A pipette's plunger rod pushes a thin measuring piston down, and a coil spring pushes it back up. Please design the head that joins the three.

Datum is the rod's end face, with down as positive. The rod ends in a 2.2 mm flat that widens to its full 3 mm over 0.8 mm. It only rests on the head, and must centre itself. The steel piston, 1.32 mm across, starts 1.2 mm down and has a groove 0.15 deep from 2.4 to 3.2 mm. It must stay fixed to the head for good against a 2 N pull. The spring is 10.2 mm outside and 9 mm inside; its top coil bears at 0.2 mm and pushes up with 4.4 to 6.8 N.

The head slides in a bore of 11.6 mm or more. At the lowest point another piece comes within 8 mm of the datum. Quantity: 20,000 a year.

Moulding the head straight onto the finished piston fixes the two without glue or a press fit. Acetal flows into the piston's groove and locks there, and it slides well if the head touches the bore.

A 10.6 mm flange, 1 mm thick, covers the spring's end and leaves at least 0.5 mm a side in the bore. Below it a spigot tapers from 9 to 8.6 mm and centres the coil. A slim stem, 3.8 to 3.6 mm across, carries on down the piston, so that 5 mm of it is held and it stays in line. The stem ends 6.2 mm below the datum, 1.8 mm clear of the piece beneath.

On top is a dimple 0.8 mm deep, 2.4 mm across its floor and 3.2 mm at its mouth. The rod's tapered end finds its own centre there with 0.1 mm of play a side, and lifts out freely when the pipette is opened.

The model, in FreeCAD:

```python
"""Piston cap.

Z points up, with 0 at the cap's top face, 0.8 mm above the rod's end face. CAP_Z and ROD_END are the heights of these two faces in the whole pipette.
"""

import FreeCAD as App
import Part
from FreeCAD import Vector

PISTON_D = 1.32
CAP_Z = 1.6
CAP_H = 1
ROD_END = 0.8


def turned(*profile):
    """Revolves an outline of (radius, z) about Z."""
    points = [Vector(x, 0, z) for x, z in profile]
    outline = Part.Face(Part.makePolygon(points + points[:1]))
    return outline.revolve(Vector(0, 0, 0), Vector(0, 0, 1), 360)


r, dimple = PISTON_D / 2, ROD_END - CAP_Z
# its dimple centres it on the rod
cap = turned((0, dimple), (1.2, dimple), (1.6, 0), (5.3, 0), (5.3, -CAP_H), (4.5, -CAP_H), (4.3, -2.4), (1.9, -2.4), (1.8, -7),
             (r, -7), (r, -4), (r - 0.15, -4), (r - 0.15, -3.2), (r, -3.2), (r, -2), (0, -2))

result = cap
Part.show(result)
```
